- Job: one of two upright walls of the winch case on a vehicle lift's tower. This one carries the motor.
- Datum: lower front corner; y to the rear, z up.
- Below: a steel foot, from y = 13 to 170. In front: the mast's track, full height.
- Winch spool on a 10 mm pin at y 78.4, z 231.5; its sprocket with chain is 100 mm across. This wall takes 3.0 kN of the pin's load, downward.
- Strap roller on a 10 mm pin at y 12.9, z 21; 0.4 kN.
- Gearmotor on the outer face, centred at y 90.4, z 83: 4 kg, 32 Nm, three M6 screws on a 50.8 mm circle, one straight above the centre. Its 35 mm pinion enters through the wall, with chain 40 mm across.
- The motor must move 3 mm down to tighten the chain.
- A cover will close the case's top and rear edge.
- Damp; 1,500 a year.

The pins set the thickness. On a 4 mm plate, 3.0 kN on a 10 mm pin bears with 3,000 / 40 = 75 MPa, which S235 takes easily, and 4 mm welds well to foot and track.

Both pin holes are 10.2 mm and are drilled after welding, so that they line up with the opposite wall. The motor gets a 36 mm hole that passes its pinion. Its three screws sit in 6.6 mm slots that allow 3 mm of travel downward; the top slot simply runs into the pinion hole.

The outline follows the chain. It is 155 mm deep at the foot and 342 mm high at the track. The rear edge is upright to 114 mm and then leans forward 7.5 degrees, the top slopes 25 degrees, and a 45 mm radius joins them. That keeps the edge about 10 mm or more outside the big sprocket's chain, and gives the cover one smooth path. The blank is laser cut, with no bends.

CAD program (CadQuery, mm):

```python
"""Housing plate. Carries the lift motor.

Drawn flat from the brief's datum: x runs to the rear and y up (the brief's y and z); z = 0 is the outer face.
"""

from math import cos, radians, sin, tan
import cadquery as cq

CLEAR = {3: 3.4, 4: 4.5, 5: 5.5, 6: 6.6, 10: 10.5, 12: 13}
BRACKET_T = 4
LIFT_CENTRES = 149
PIN_D = 10
MOTOR_PCD = 50.8
MOTOR_HOLE = 36
TAKE_UP = 3
LIFT_SCREWS = [  # turned so that a hex key passes the chain
    (MOTOR_PCD / 2 * cos(radians(90 + a)), MOTOR_PCD / 2 * sin(radians(90 + a))) for a in (0, 120, 240)]
SADDLE_TOP = 227
FOOT_T = 12
FOOT_TOP = SADDLE_TOP + FOOT_T
CAR_Y = 717
CAR_D = 53
TRACK_W = 40
MIDDLE_Y = CAR_Y + CAR_D / 2
MAST_Y = MIDDLE_Y + 6.5
BEND_GAP = 0.4  # the housing's plates stand on the bends of the mast's tracks
MAST_REAR = MAST_Y + TRACK_W / 2 - BEND_GAP
HOUSING_L = 155
HOUSING_H = 342
HOUSING_KNEE = 114
TOP_SLOPE = 25
LEAN = 7.5
HOUSING_R = 45
LIFT_Y = 860
LIFT_Z = 322
SPOOL_Y = 848
GUIDE_Y = 782.5
GUIDE_Z = 260
SPOOL_Z = LIFT_Z + (LIFT_CENTRES**2 - (LIFT_Y - SPOOL_Y) ** 2) ** 0.5


def motor_seat(centre, screws, way):
    """The hole for a motor's pinion and the slots for its screws, which run along y away from the driven sprocket."""
    plane = cq.Workplane("XY", origin=(*centre, 0))
    seat = plane.circle(MOTOR_HOLE / 2).extrude(BRACKET_T)
    for x, y in screws:
        run = -y if abs(x) < MOTOR_HOLE / 3 else way * TAKE_UP  # the slot that points at the hole opens into it
        slot = (
            cq.Workplane("XY", origin=(*centre, 0))
            .center(x, y + run / 2)
            .slot2D(abs(run) + CLEAR[6], CLEAR[6], 90)
            .extrude(BRACKET_T)
        )
        seat = seat.union(slot)
    return seat


def on_slope(run):
    """Point on the housing's top edge, from its front bottom corner."""
    return run, HOUSING_H - run * tan(radians(TOP_SLOPE))


CREST = on_slope((HOUSING_L - (HOUSING_H - HOUSING_KNEE) * tan(radians(LEAN))) / (1 - tan(radians(TOP_SLOPE)) * tan(radians(LEAN))))


def on_housing(y, z):
    return y - MAST_REAR, z - FOOT_TOP


def housing_blank():
    return (
        cq.Workplane("XY")
        .polyline([(0, 0), (HOUSING_L, 0), (HOUSING_L, HOUSING_KNEE), CREST, (0, HOUSING_H)])
        .close()
        .extrude(BRACKET_T)
        .edges("|Z")
        .edges(cq.selectors.NearestToPointSelector((*CREST, BRACKET_T / 2)))
        .fillet(HOUSING_R)
        .faces(">Z")
        .workplane(origin=(0, 0, 0))
        .pushPoints([on_housing(SPOOL_Y, SPOOL_Z), on_housing(GUIDE_Y, GUIDE_Z)])
        .hole(PIN_D + 0.2)
    )


result = housing_blank().cut(motor_seat(on_housing(LIFT_Y, LIFT_Z), LIFT_SCREWS, -1))
```
